- Hides a wheel's bolts and hub from view and keeps dirt off them. It comes off by hand for service, without loosening anything.
- Datum: the wheel's axis, with z = 0 at the tyre's middle and outboard positive.
- The rim has a 247 mm bore, open at z = 26, with a shoulder at z = 4.8.
- Four nubs in that bore reach in to a radius of 122.5 at z = 10.5.
- The hub's grease cap stands out to z = 28.
- With the wheels straight, nothing may pass z = 56, the inner face of the robot's side skin.
- Turns at 75 rpm; rain, grit, washing.
- 1,200 a year.

A round shell in this number suits metal spinning: one mandrel and no press tool. The sheet is 5052-H32, 1 mm thick, soft enough to spin and safe in the wet once painted.

The face is flat to a radius of 80 mm, then falls 13 mm as a shallow cone, which stiffens it. Its inside lies at z = 39, 11 mm clear of the grease cap.

A skirt of 122.4 mm radius enters the rim and ends just short of the shoulder. Its last 4 mm flare to 123 mm, so the thin edge springs 0.5 mm past each nub and stays behind it. No screws are needed.

An 8 mm hole in the cone, 113 mm from the centre, takes a hook. It pulls near the rim, where the skirt lets go.

The model, in CadQuery:

```python
"""Wheel cover. Here z = 0 is the outside of its face, which lies at z = 40 from the tyre's middle, and z points inboard."""

import cadquery as cq

RIM_LIP_R = 122.5
COVER_T = 1
COVER_FLAT_R = 80
COVER_CONE = 13
COVER_DEPTH = 35
COVER_BARB = 0.6
HOOK_HOLE, HOOK_R = 8, 113  # a hook pulls the cover off


def outline(points, radii=None):
    """A polygon whose corners are rounded by radii, a dictionary of corner number and radius."""
    sketch = cq.Sketch().polygon([*points, points[0]])
    for k, r in (radii or {}).items():
        corner = cq.selectors.NearestToPointSelector((*points[k], 0))
        sketch = sketch.reset().vertices(corner).fillet(r)
    return sketch.reset()


def strip(points, t, r):
    """The section of a bent sheet: one face runs through points, the metal lies to their left, r is the inner radius."""
    near = [cq.Vector(*p) for p in points]
    ways = [(b - a).normalized() for a, b in zip(near, near[1:])]
    lefts = [cq.Vector(-w.y, w.x) for w in ways]
    far = [p + (a + b) * (t / (1 + a.dot(b))) for p, a, b in zip(near, lefts[:1] + lefts, lefts + lefts[-1:])]
    radii = {}
    for k, (a, b) in enumerate(zip(ways, ways[1:]), 1):
        radii[k], radii[2 * len(near) - 1 - k] = (r + t, r) if a.cross(b).z > 0 else (r, r + t)
    return outline([(p.x, p.y) for p in near + far[::-1]], radii)


def cover_section():
    r = RIM_LIP_R - 0.1
    return strip([(0, 0), (COVER_FLAT_R, 0), (r, COVER_CONE), (r, COVER_DEPTH - 4), (r + COVER_BARB, COVER_DEPTH)], COVER_T, 2 * COVER_T)


COVER_SLOPE = COVER_CONE / (RIM_LIP_R - 0.1 - COVER_FLAT_R)
HOOK = cq.Plane(
    origin=(HOOK_R, 0, (HOOK_R - COVER_FLAT_R) * COVER_SLOPE),
    xDir=(1, 0, COVER_SLOPE),
    normal=(-COVER_SLOPE, 0, 1),
)

cover = cq.Workplane("XZ").placeSketch(cover_section()).revolve(360, (0, 0, 0), (0, 1, 0))
hook_hole = cq.Workplane(HOOK).workplane(offset=-COVER_T).circle(HOOK_HOLE / 2).extrude(3 * COVER_T)

result = cover.cut(hook_hole)
```
